- Outer half of a toy robot's right leg. Datum: ankle axis at the leg's mid-plane; places are (aft, up) in mm.
- Foot: cheek 13 mm out from mid-plane. The leg swings ±45° and must stop on a flat bed 18 mm below the axis.
- A click disc fills the last 2 mm to the cheek. Its two 0.6 mm ridges, at radii 6.1 to 9.2, must hold 0.28 Nm every 30°.
- Ankle screw: 7.6 mm shank. Its nut, 10.6 across flats and 5.5 thick, has its outer face 9.8 out. A round spacer, 10.5 mm across and 8.3 long, lies between it and the inner half's nut and keeps both in their pockets.
- Inner half: meets at mid-plane; carries the hip at (24, 70). Two 2.3 × 8 screws come from it at (9, 17) and (11.5, 50). Their heads bear 2 mm beyond the mid-plane, where sockets 4.9 mm wide and 0.8 deep take the tips of this half's bosses. The inner half has a 2.6 mm hole at (25.5, 79.3).
- Trim: a flush panel 1.2 thick, between heights 9.5 and 56; a 7 mm wide catch bar behind the front face, leaning back 21°, whose two catches, 3.2 mm wide, stand out through that face at heights 7.7 and 69.3.
- 100,000 a year.

The leg is a hollow box split at its mid-plane, and this half is an ABS injection moulding 11 mm deep with 1.2 mm walls. That leaves the 2 mm for the disc.

Twelve V-grooves, 0.57 mm deep, lie round the ankle's hole, so the 0.6 mm ridges click every 30° with a little spring left. Behind the hole a hexagonal pocket, 10.85 mm across flats, keeps the nut from turning.

Under the ankle the leg ends in two flats at 45°, each 18 mm from the axis. One or the other lies flat on the bed at each end of the swing. Struts run from the flats to the nut's pocket, so the thin wall doesn't take the stop alone.

Two bosses take the screws, and webs tie them to the walls. Both screws lie below the hip, so a 2.4 mm dowel at the top keeps the halves in line above the hip. The trim panel lies in a recess with a 1.1 mm floor, so it can't be pushed in.

The model, in CadQuery:

```python
"""Right leg outer. x = 0 is the leg's mid-plane, y runs aft, and z = 0 is the ground, 53 below the ankle axis.

It is drawn toward +x and mirrored at the end, so its outer face lies at x = -11.
"""

import math
import cadquery as cq

WALL, LIGHT_WALL, DRAFT, PLAY = 1.2, 1.1, 1.0, 0.15
PANE = 0.25
PILOT_D = 1.9
BOSS_D = 4.6
ANKLE = (0, 53)
TOE_UP = 45
TOY_SHANK_D = 7.6
TOY_HOLE = TOY_SHANK_D + 2 * PLAY
NUT_FLATS = 10.6
DISC_D = 19
CLICKS, CLICK, CLICK_PRELOAD, CLICK_CREST, CLICK_FLANK = 12, 0.6, 0.15, 0.2, 50  # a disc holds about 0.28 Nm
CLICK_RUN = 1 / math.tan(math.radians(CLICK_FLANK))
BED_Z = 35
LEG_HALF = 11
KEEL_Z = ANKLE[1] - (ANKLE[1] - BED_Z) / math.cos(math.radians(TOE_UP))  # where the two flats cross that stop the ankle on the bed
LEG = [(-19.5, KEEL_Z + 19.5, 4), (14.5, 135.5, 13), (38, 135.5, 11.5), (25.5, KEEL_Z + 25.5, 6), (0, KEEL_Z, 20)]
KEEL_STRUTS = [((-18, 43.6), (-6.3, 55.3)), ((23, 49), (6.3, 54))]
LEG_WINDOW = [(-8, 75.5, 2), (10, 75.5, 2), (21, 109, 2.5), (26.5, 109, 2.5), (20.5, 64, 3), (15, 62.5, 3)]
LEG_PANEL = [(-2.5, 79, 1), (7.5, 79, 1), (17.5, 109, 1), (9, 109, 1)]
LEG_PANEL_RIBS = (1, 4.2)
LEG_FOOT, LEG_LEAN = (-21.5, 42), 21  # where the front face starts, and its lean
CATCH_AT = (20, 86)  # the two blue catches, along the front face
LEG_SCREWS, SCREW_HEAD, SCREW_LENGTH = [(9, 70), (11.5, 103)], -2, 8
LEG_DOWEL, LEG_DOWEL_D, LEG_DOWEL_L = (25.5, 132.3), 2.4, 3.5  # ties the halves together above the hip


def turn(u, v, angle, about=(0, 0)):
    c, s = math.cos(math.radians(angle)), math.sin(math.radians(angle))
    return about[0] + u * c - v * s, about[1] + u * s + v * c


def rect(u0, u1, v0, v1):
    return [(u0, v0), (u1, v0), (u1, v1), (u0, v1)]


def hexagon(flats, at=(0, 0)):
    return [turn(0, flats / math.sqrt(3), 60 * k, at) for k in range(6)]


def sketch(corners, level=0.0, inset=0.0):
    """The closed outline at x = level, with its corners rounded, moved in by inset."""
    spots = [cq.Vector(c[0], c[1], 0) for c in corners]
    hand = math.copysign(1, sum(p.cross(q).z for p, q in zip(spots, spots[1:] + spots[:1])))
    rounds = []
    for before, here, after, corner in zip(spots[-1:] + spots, spots, spots[1:] + spots[:1], corners):
        a, b = (here - before).normalized(), (after - here).normalized()
        here = here + cq.Vector(-a.y - b.y, a.x + b.x, 0) * (hand * inset / (1 + a.dot(b)))
        radius = corner[2] - inset * math.copysign(1, a.cross(b).z * hand) if corner[2:] and corner[2] else 0
        half = a.getAngle(b) / 2
        reach, crown = radius * math.tan(half), radius / math.cos(half) - radius
        three = [here - a * reach, here + (b - a).normalized() * crown, here + b * reach] if radius > 0.55 else [here]
        rounds.append([(p.x, p.y) for p in three])
    wire = cq.Workplane("YZ", origin=(level, 0, 0)).moveTo(*rounds[0][0])
    last = rounds[0][0]
    for spot in rounds:
        if math.dist(last, spot[0]) > 1e-6:
            wire = wire.lineTo(*spot[0])
        if len(spot) == 3:
            wire = wire.threePointArc(spot[1], spot[2])
        last = spot[-1]
    return wire.close()


def pad(corners, start, end, draft=DRAFT, inset=0.0):
    """An outline extruded along x from start to end, narrowing by draft."""
    if draft < 0:  # drawn from its wide end
        inset += abs(end - start) * math.tan(math.radians(draft))
        start, end, draft = end, start, -draft
    return sketch(corners, start, inset).extrude(end - start, taper=draft)


def peg(at, d, start, end, draft=0.5):
    """A round pin along x, of diameter d at start, narrowing by draft."""
    height = abs(end - start)
    tip = d / 2 - height * math.tan(math.radians(draft))
    return cq.Workplane(obj=cq.Solid.makeCone(d / 2, tip, height, cq.Vector(start, *at), cq.Vector(end - start, 0, 0)))


def through(corners, inset=0.0):
    """An outline run right through the piece."""
    return pad(corners, -300, 300, 0, inset)


def along_leg(distance, depth):
    """A place on the leg's front face, and how far behind it."""
    return turn(depth, distance, -LEG_LEAN, LEG_FOOT)


def catch_bar(play=0.0):
    bar = [along_leg(a, b) for a, b in ((15, 1.7), (15, 3.3), (90, 3.3), (90, 1.7))]
    nubs = [[(*along_leg(s + a, b), r) for a, b, r in ((-3.5, 3, 0), (-3, -1.6, 1.5), (3, -1.6, 1.5), (3.5, 3, 0))] for s in CATCH_AT]
    return [*(pad(bar, 0, side * 3.5, inset=-play) for side in (-1, 1)), *(pad(nub, -1.6 - play, 1.6 + play, 0, -play) for nub in nubs)]


face, inside = LEG_HALF, LEG_HALF - WALL

# one half of a hollow limb, from its middle plane out to the face
half = pad(LEG, 0, face).faces(">X").edges().fillet(1.5)
half = half.cut(pad(LEG, -1, inside, inset=WALL))

for s in range(13, 90, 10):
    if min(abs(s - c) for c in CATCH_AT) > 4:
        half = half.cut(pad([along_leg(s + a, b) for a, b in ((-0.9, -1), (0, PANE), (0.9, -1))], -12, 12, 0))

half = half.union(pad(hexagon(NUT_FLATS + 2.8, ANKLE), inside + 0.5, 1.5))
half = half.cut(pad(hexagon(NUT_FLATS + 0.25, ANKLE), inside, 1, -0.6))
half = half.cut(peg(ANKLE, TOY_HOLE, face + 1, inside - 1))

# the grooves that a detent disc clicks into
depth = CLICK - CLICK_PRELOAD + CLICK_CREST / 2 / CLICK_RUN
half_width = (depth + 0.3) * CLICK_RUN
groove = (
    cq.Workplane("XZ", origin=(0, 5.8, 0))
    .polyline([(face + 0.3, -half_width), (face - depth, 0), (face + 0.3, half_width)])
    .close()
    .extrude(-(DISC_D / 2 - 0.1 - 5.8))
)
for k in range(CLICKS):
    half = half.cut(groove.rotate((0, 0, 0), (1, 0, 0), 360 * k / CLICKS).translate((0, *ANKLE)))

half = half.cut(pad(LEG_PANEL, face + 1, face - PANE))
for y in LEG_PANEL_RIBS:
    half = half.union(pad([(y, 81), (y + 1.2, 81), (y + 10.4, 107), (y + 9.2, 107)], face - 0.5, face))

for s in (30, 72):
    half = half.union(pad([along_leg(s + a, b) for a, b in ((-0.65, 0.8), (-0.65, 4.8), (0.65, 4.8), (0.65, 0.8))], inside + 0.5, 0, 0.5))
for piece in catch_bar(0.2):
    half = half.cut(piece)

webs = [pad(rect(-30, 40, z - LIGHT_WALL / 2, z + LIGHT_WALL / 2), 3.8, inside + 0.5, -0.5) for _, z in LEG_SCREWS]
webs += [pad([(a[0], a[1] - 1), (b[0], b[1] - 0.8), (b[0], b[1] + 0.8), (a[0], a[1] + 1)], 0, inside + 0.5, -0.5) for a, b in KEEL_STRUTS]
webs.append(pad(rect(LEG_DOWEL[0] - 1.3, LEG_DOWEL[0] + 1.3, LEG_DOWEL[1] - 1.3, LEG_DOWEL[1] + 4), 0, inside + 0.5, -0.5))
for web in webs:  # tie the screws' bosses and the keel to the walls and the nut
    half = half.union(web.intersect(through(LEG, inset=WALL / 2)))

half = half.union(peg(LEG_DOWEL, LEG_DOWEL_D, 0, -LEG_DOWEL_L).faces("<X").edges().chamfer(0.3))

half = half.union(pad(LEG_WINDOW, inside + 0.5, inside - LIGHT_WALL, inset=-WALL))
half = half.cut(pad(LEG_WINDOW, inside, face + 1, -DRAFT))

# bosses that stand on the wall, with the pilot holes of the screws
tip = SCREW_HEAD + WALL
within = through(LEG).cut(pad(LEG_WINDOW, inside - 0.5, face + 1, 0, -0.5))
for at in LEG_SCREWS:
    half = half.union(peg(at, BOSS_D, tip, face - WALL / 2, -0.5).intersect(within))
for at in LEG_SCREWS:
    half = half.cut(peg(at, PILOT_D, tip, tip + SCREW_LENGTH - WALL + 0.6))

result = half.mirror("YZ")
```
